- Stiffens the joint between a corner post and the plate above a castor, in a wheeled rack that is rolled by hand.
- The post is a 40 mm square tube. A second 40 mm tube runs sideways from its foot. Both stand on a 6 mm steel plate, 187 mm wide, that reaches 157 mm inward from their inner faces.
- Datum: the line where those faces meet the plate's top.
- The castor's swivel axis is 65 mm inward of the datum and 98 mm beside the post's middle. Its wheel can trail 38 mm further inward.
- Two M6 bolt heads stand on the plate 133 mm inward. A spanner must reach them.
- Load: a quarter of 170 kg, 417 N. At 103 mm it bends the plate at the post with 43 N m.
- Post and plate are mild steel.
- Clean room, wiped with alcohol.
- 1200 a year.

The castor stands inward of the post and the tube, so the plate works as a short cantilever. Alone, 187 x 6 mm of plate would see 43,000 / 1122 = 38 MPa. That is safe, but so thin a plate springs each time the rack rolls over a sill. A web on edge adds depth at the post's foot: 4 x 88 mm has a section modulus of 5163 mm³, and would take the whole 43 N m at about 8 MPa. But it stands 14 mm from the post's middle, still 84 mm to the side of the castor's axis. So it stiffens the joint at the post, and does little for the plate over the castor, which still springs. If only the 100 mm of plate above the castor's own top plate bends, it sees 43,000 / 600 = 72 MPa, under a third of S235's yield of 235 MPa.

I cut it from 4 mm S235 sheet by laser; it is welded in and painted with the frame. It runs 95 mm along the plate and 88 mm up the post. That ends it 38 mm short of the bolts' centres, so a spanner still fits.

The free upper corner is cut off by 23 x 36 mm, because it lies outside the line between the ends of the two welds and carries little.

CAD program (CadQuery, mm):

```python
"""Post gusset."""

import cadquery as cq

TAB_T = 4

result = (
    cq.Workplane("YZ")
    .polyline([(0, 0), (95, 0), (95, 52), (72, 88), (0, 88)])
    .close()
    .extrude(TAB_T / 2, both=True)
)
```
